The upright of a 5 kN bench tensile tester guides a crosshead whose load axis lies 130 mm in front of the ball screw, so it bears 650 N m both ways, and the grips should stay in line within 0.3 mm. With the datum on the screw's axis at the bed's top and y to the rear, M8 screws rise from the bed at (±51, -12) and (±55, 75) and 6 mm dowels at (±40, 77); a rail 23 mm wide seats at y 65 on M6 screws; the top plate lies at z 1165; an 80 mm carriage runs inside, its lower guide block reaching z 949, and its 91 mm tongue leaves at the front between bellows 118 mm wide. The crosshead's nipples are greased through the left wall at y 23; four M4 screws clip the load cell's cable to the inside of that wall, and the limit rod's guide sits outside it on M4 slot nuts at y -13 and 55. At least 75 mm must stay clear to the load axis, the other parts weigh 62 kg of 90 allowed, and 300 are built yearly for indoor use.

Stiffness against 650 N m within the mass limit decides this part. A 128 × 144 mm extrusion in 6063-T6 weighs about 20 kg; the same section in steel would weigh 57 kg and bring the machine to 119 kg. About 350 m a year justifies a die.

The section is open in front, with a 97 mm mouth that clears the tongue by 3 mm a side. Channels behind its lips hold the bellows. Walls are 8 mm and the back 32 mm, with beads behind the lips that stiffen the open side and hold screw ports.

With an estimated 10.4 × 10⁶ mm⁴, the lean at the highest lower block is 650 000 × 949² / (2 × 70 000 × 10.4 × 10⁶) = 0.40 mm. The grip's mouth hangs 139 mm lower, where the slope of 650 000 × 949 / (70 000 × 10.4 × 10⁶) = 0.00085 takes off 0.12 mm, so it moves 0.28 mm, just within 0.3 mm. A back of 16 mm would give only 6.8 × 10⁶ mm⁴ and 0.4 mm at the grip. The other 16 mm lie at the rear, so that rail, slots and screws keep their places; they add 6.4 kg, and the machine weighs 82 kg.

The designers of top plate and cap are asked to carry these 16 mm further to the rear, and the deck's designer to lengthen its opening by as much, which leaves 9 mm of deck behind it. The foot covers the bed's left rear M8 screw, whose head lies 1 mm below the surface and is tightened before the column goes on.

Ends, rail seat and dowel holes are milled in one set-up, so a bowed profile still gives a true rail.

The model, in build123d:

```python
"""Column. The origin lies at the bed's top, 50 in front of the ball screw's axis; heights among the sizes below count from the bench, 200 under the bed's top."""

from build123d import *

DECK_Z = 202
DECK_T = 2
BED_TOP = DECK_Z - DECK_T
COLUMN_HALF, COLUMN_FRONT, COLUMN_BACK, COLUMN_TOP = 64, 7, 151, 1365
COLUMN_WALL, COLUMN_SPINE, COLUMN_BLEND = 8, 32, 8  # side walls, back wall and the radius between them; the thick back keeps the grips in line
BEAD_X, BEAD_Y, BEAD_ROUND = 43, (28, 54), 3  # a bead behind each lip stiffens the open side
ROOM_HALF, ROOM_BACK = COLUMN_HALF - COLUMN_WALL, COLUMN_BACK - COLUMN_SPINE
COLUMN_Y, COLUMN_H = 71, COLUMN_TOP - BED_TOP  # the first is the middle between the nut slots, which the limit rod's guide sets
MOUTH_HALF, LIP_HALF, LIP_T, SHOULDER_Y, CHANNEL_HALF, CHANNEL_Y = 48.5, 59, 3, 26, 60, 24.5
COLUMN_CORNER, LIP_ROUND = 2, 1
SLOT_OFF, SLOT_W, FLUTE_OFF, FLUTE_R, FLUTE_DEEP = 34, 5, 11.5, 15, 1.5
SLOT_LIP, SLOT_ROOM = 2, (3.5, 9)  # for a slot nut 5
PORTS, PORT_THREAD = [(side * x, y) for side in (-1, 1) for x, y in ((51, 38), (55, 125))], 24  # screw ports M8
FOOT_DOWELS = [(-40, 127), (40, 127)]
FOOT_DOWEL = (6, 16)
FOOT_DOWEL_HOLE = 9
GREASE_PORT, GREASE_PORT_D = (73, 1000), 25  # in the left wall; the crosshead is jogged until a nipple stands behind it
TRACK_W = 23
TRACK_PITCH = 60
TRACK_HOLES = 15
TRACK_LONG, TRACK_Y, TRACK_TOP, TRACK_TAPPED = TRACK_HOLES * TRACK_PITCH, 115, COLUMN_TOP - 2, 13.5
TRACK_PAD, TRACK_SHOULDER, TRACK_BLEND = 33, 3, 6  # the milled seat on the back wall; its shoulder also keeps the cell's cable off the rail
CLIP_REACH = 9.5
LOOP_Z, WALL_SPAN = 812, 312  # the load cell's cable hangs in a loop beside the carriage; past the carriage it is drawn taut along the wall
WALL_CLIPS = [(60.5, LOOP_Z), (104.5, LOOP_Z), (104.5, LOOP_Z - WALL_SPAN), (75.5, 320)]  # clear of the carriage and of the post that stops it at the bottom, where a key reaches their screws through the column's mouth
HIGH = (Align.CENTER, Align.CENTER, Align.MAX)
UP, DOWN, LEFT, RIGHT, FRONT, BACK = (0, 0, 1), (0, 0, -1), (-1, 0, 0), (1, 0, 0), (0, -1, 0), (0, 1, 0)
PITCH = {2: 0.4, 3: 0.5, 4: 0.7, 5: 0.8, 6: 1, 8: 1.25, 10: 1.5, 12: 1.75}  # ISO 261
TAPPED = {3: 8, 4: 11, 5: 9, 6: 13, 8: 18, 10: 23}  # usual depth of a blind thread


def facing(way, points, across=None):
    """Places at the points whose z looks the given way, out of the face that is drilled or screwed."""
    return [Plane(origin=p, x_dir=across, z_dir=way).location for p in points]


def level(points, z, way=UP):
    return facing(way, [(x, y, z) for x, y in points], RIGHT)


def drill(places, diameter, depth):
    with Locations(*places):
        Cylinder(diameter / 2, depth, align=HIGH, mode=Mode.SUBTRACT)


def tap(places, thread, depth=None):
    """Blind threads, with the core hole three pitches deeper."""
    depth = depth or TAPPED[thread]
    drill(places, thread - PITCH[thread], depth + 3 * PITCH[thread])
    drill(places, thread, depth)


def column_section(stock=0):
    """An extrusion, open in front, with channels for the bellows, two nut slots and two flutes a side, four screw ports, and the rail's seat, on which so much stock is left."""
    lip, (bead_front, bead_back) = COLUMN_FRONT + LIP_T, BEAD_Y
    slots = [(COLUMN_HALF, COLUMN_Y - SLOT_OFF), (COLUMN_HALF, COLUMN_Y + SLOT_OFF)]
    with BuildSketch() as section:
        Polygon((MOUTH_HALF, COLUMN_FRONT), (LIP_HALF, COLUMN_FRONT), (COLUMN_HALF, SHOULDER_Y), (COLUMN_HALF, COLUMN_BACK), (0, COLUMN_BACK), (0, ROOM_BACK), (ROOM_HALF, ROOM_BACK),
                (ROOM_HALF, bead_back), (BEAD_X, bead_back), (BEAD_X, bead_front + MOUTH_HALF - BEAD_X), (MOUTH_HALF, bead_front),
                (MOUTH_HALF, CHANNEL_Y), (CHANNEL_HALF, CHANNEL_Y), (LIP_HALF - LIP_T, lip), (MOUTH_HALF, lip), align=None)
        fillet(section.vertices().sort_by_distance((COLUMN_HALF, COLUMN_BACK))[0], COLUMN_CORNER)
        fillet(section.vertices().sort_by_distance((ROOM_HALF, ROOM_BACK))[0], COLUMN_BLEND)
        fillet(section.vertices().filter_by_position(Axis.Y, bead_back - 1, bead_back + 1), BEAD_ROUND)
        fillet(section.vertices().group_by(Axis.Y)[0], LIP_ROUND)
        with Locations(*PORTS[2:]):
            Circle((8 - PITCH[8]) / 2, mode=Mode.SUBTRACT)
        with Locations(*slots):
            Rectangle(2 * SLOT_LIP, SLOT_W, align=(Align.MAX, Align.CENTER), mode=Mode.SUBTRACT)
            with Locations((-SLOT_LIP, 0)):
                Rectangle(*SLOT_ROOM, align=(Align.MAX, Align.CENTER), mode=Mode.SUBTRACT)
        with Locations(*[(COLUMN_HALF + FLUTE_R - FLUTE_DEEP, COLUMN_Y + y) for y in (-FLUTE_OFF, FLUTE_OFF)]):
            Circle(FLUTE_R, mode=Mode.SUBTRACT)
        mirror(about=Plane.YZ)
        with Locations((-TRACK_PAD / 2, ROOM_BACK)):
            Rectangle(TRACK_PAD, ROOM_BACK - TRACK_Y + stock, align=(Align.MIN, Align.MAX))
            Rectangle((TRACK_PAD - TRACK_W) / 2 + stock, ROOM_BACK - TRACK_Y + TRACK_SHOULDER, align=(Align.MIN, Align.MAX))
        fillet(section.vertices().sort_by_distance((-TRACK_PAD / 2, ROOM_BACK))[0], TRACK_BLEND)
    return section.sketch


def clip_seats(x, points, drop=0):
    """Cable clips on a face that looks to the right, with their legs toward the column's middle."""
    return [facing(RIGHT, [(x, y, z - drop)], FRONT if y > COLUMN_Y else BACK)[0] for y, z in points]


TRACK = facing(FRONT, [(0, TRACK_Y, TRACK_TOP - TRACK_LONG - BED_TOP)], UP)[0]
TRACK_SCREWS = [((k + 0.5) * TRACK_PITCH, 0) for k in range(TRACK_HOLES)]
TRACK_THREADS = [TRACK * place for place in level(TRACK_SCREWS, 0)]
WALL_THREADS = [seat * level([(CLIP_REACH, 0)], -COLUMN_WALL, DOWN)[0] for seat in clip_seats(-ROOM_HALF, WALL_CLIPS, BED_TOP)]
WALL_PORT = facing(LEFT, [(-COLUMN_HALF, GREASE_PORT[0], GREASE_PORT[1] - BED_TOP)])[0]

with BuildPart() as column:
    extrude(column_section(), COLUMN_H, UP)
    drill(level(PORTS, COLUMN_H) + level(PORTS, 0, DOWN), 8, PORT_THREAD)
    drill(level(FOOT_DOWELS, 0, DOWN), FOOT_DOWEL[0], FOOT_DOWEL_HOLE)
    tap(TRACK_THREADS, 6, TRACK_TAPPED)
    drill(WALL_THREADS, 4, COLUMN_WALL)
    drill([WALL_PORT], GREASE_PORT_D, COLUMN_WALL)

result = column.part
```
